Design the tube that forms the right side of an exercise bike's handlebar. Datum: the middle of the bar's cross tube; x to the rider, y right, z up.

The tube starts at a hand grip's end at (-141, 173, 311) and runs towards (-93, 234, 153). From there it follows the forearm's line towards (183, 262, 37), then turns inwards and ends at (183, 78, 123). The cross tube's end, coped for 32 mm, rises from a bend with its corner at (0, 150, 0) and meets it at (0, 243, 114).

A forearm pad at (74, 251, 83) takes 500 N downwards. Over the last leg goes a pulse sensor housing with a 32 mm bore. Its outer end is at (183, 186, 73), and 6 to 6.6 mm bosses, with their axes along (0.61, 0.33, 0.71), enter through the tube's upper wall 35 and 95 mm further in. Their 2.9 mm screws come through the lower wall. Three 1.6 mm leads in a sleeve run from it into the cross tube.

Sweat. 3,000 a year.

The housing's bore and the coped joint both call for 32 mm outside, so the arm is one length of 32 x 2 mm tube in S235, bent, drilled, welded and powder-coated.

The pad's load acts 74 mm from the cross tube: 500 x 0.074 = 37 N m. On a section modulus of 1.33 cm³ that is 28 MPa in the full tube. The lead hole at the joint takes some of that section, but the margin to 235 MPa is large.

The two bends, of about 51 and 104 degrees, share a 64 mm radius, twice the diameter, so one tool makes both. They leave straights of 145, 188 and 121 mm for hand, forearm and sensor housing.

Two 7 mm holes go through both walls for the housing's bosses and their screws. A 14 mm hole in the inner side at the cross tube takes the leads. It lies inside the welded joint, hidden and out of the sweat.

CAD program (FreeCAD, mm):

```python
"""Right arm. The axes point as in the brief, but the origin is on the floor under the bike's crank axle; the brief's datum is at (-387.6, 0, 1169.2)."""

import math

import FreeCAD as App
import Part
from FreeCAD import Vector

PLATE = 8  # steel plate between the post and the cross tube
POST_SECTION = [(-58, 0, 140), (-36, 61, 14), (55, 42, 12)]
POST_LEAN, POST_LOW, POST_R, POST_BEND, POST_HIGH = 8, 123, 1970, 19, 153
BAR_D = 32
BAR_WALL = 2
BAR_R = 64
ARM = [Vector(-529, 173, 1480), Vector(-481, 234, 1322), Vector(-205, 262, 1206), Vector(-205, 78, 1292)]
CROSS_Y = 150
PULSE_ALONG = 84
PULSE_SCREWS = (35, 95)
BAR_HEIGHT = -64
BAR_PLATE_T = PLATE


def pos(x, y, z):
    return App.Placement(Vector(x, y, z), App.Rotation())


def tilt(degrees):
    return App.Placement(Vector(0, 0, 0), App.Rotation(Vector(0, 1, 0), degrees))


def leg(k):
    return (ARM[k + 1] - ARM[k]).normalize()


def square_to(want, axis):
    return want - axis * want.dot(axis)


def bend(k):
    """Start, middle and end of the arc that rounds corner k of the arm."""
    before, after = leg(k - 1), leg(k)
    half = before.getAngle(after) / 2
    reach = BAR_R * math.tan(half)
    middle = ARM[k] + (after - before).normalize() * (BAR_R / math.cos(half) - BAR_R)
    return ARM[k] - before * reach, middle, ARM[k] + after * reach


POST = pos(-482, 0, 325) * tilt(-POST_LEAN)
POST_END = pos(POST_R, 0, POST_LOW) * tilt(POST_BEND) * pos(-POST_R, 0, 0) * pos(0, 0, POST_HIGH)
BAR = POST * POST_END * pos(POST_SECTION[-1][0] + BAR_PLATE_T + BAR_D / 2, 0, BAR_HEIGHT)
BAR_X, BAR_Z = BAR.Base.x, BAR.Base.z

PULSE = ARM[2] + leg(2) * PULSE_ALONG
PULSE_NORMAL = square_to(Vector(0.6, 0, 0.85), leg(2)).normalize()
BRANCH = ARM[1] + leg(1) * ((BAR_X - ARM[1].x) / leg(1).x)
inward = square_to(Vector(BAR_X, CROSS_Y, BAR_Z) - BRANCH, leg(1)).normalize()

# bent tube
a1, a2, a3 = bend(1)
b1, b2, b3 = bend(2)
path = Part.Wire([
    Part.LineSegment(ARM[0], a1).toShape(),
    Part.Arc(a1, a2, a3).toShape(),
    Part.LineSegment(a3, b1).toShape(),
    Part.Arc(b1, b2, b3).toShape(),
    Part.LineSegment(b3, ARM[3]).toShape(),
])


def rod(radius):
    profile = Part.Wire([Part.makeCircle(radius, ARM[0], leg(0))])
    return path.makePipeShell([profile], True, False)


tube = rod(BAR_D / 2).cut(rod(BAR_D / 2 - BAR_WALL))

# screw holes through both walls
half_length = BAR_D / 2 + 0.5
screws = [
    Part.makeCylinder(
        7 / 2,
        2 * half_length,
        PULSE + leg(2) * x - PULSE_NORMAL * half_length,
        PULSE_NORMAL,
    )
    for x in PULSE_SCREWS
]

# hole through the inner wall at the branch
branch_hole = Part.makeCylinder(14 / 2, 5 + 1, BRANCH + inward * (BAR_D / 2 + 0.5), inward * -1)

result = tube.cut(screws).cut(branch_hole)
Part.show(result)
```
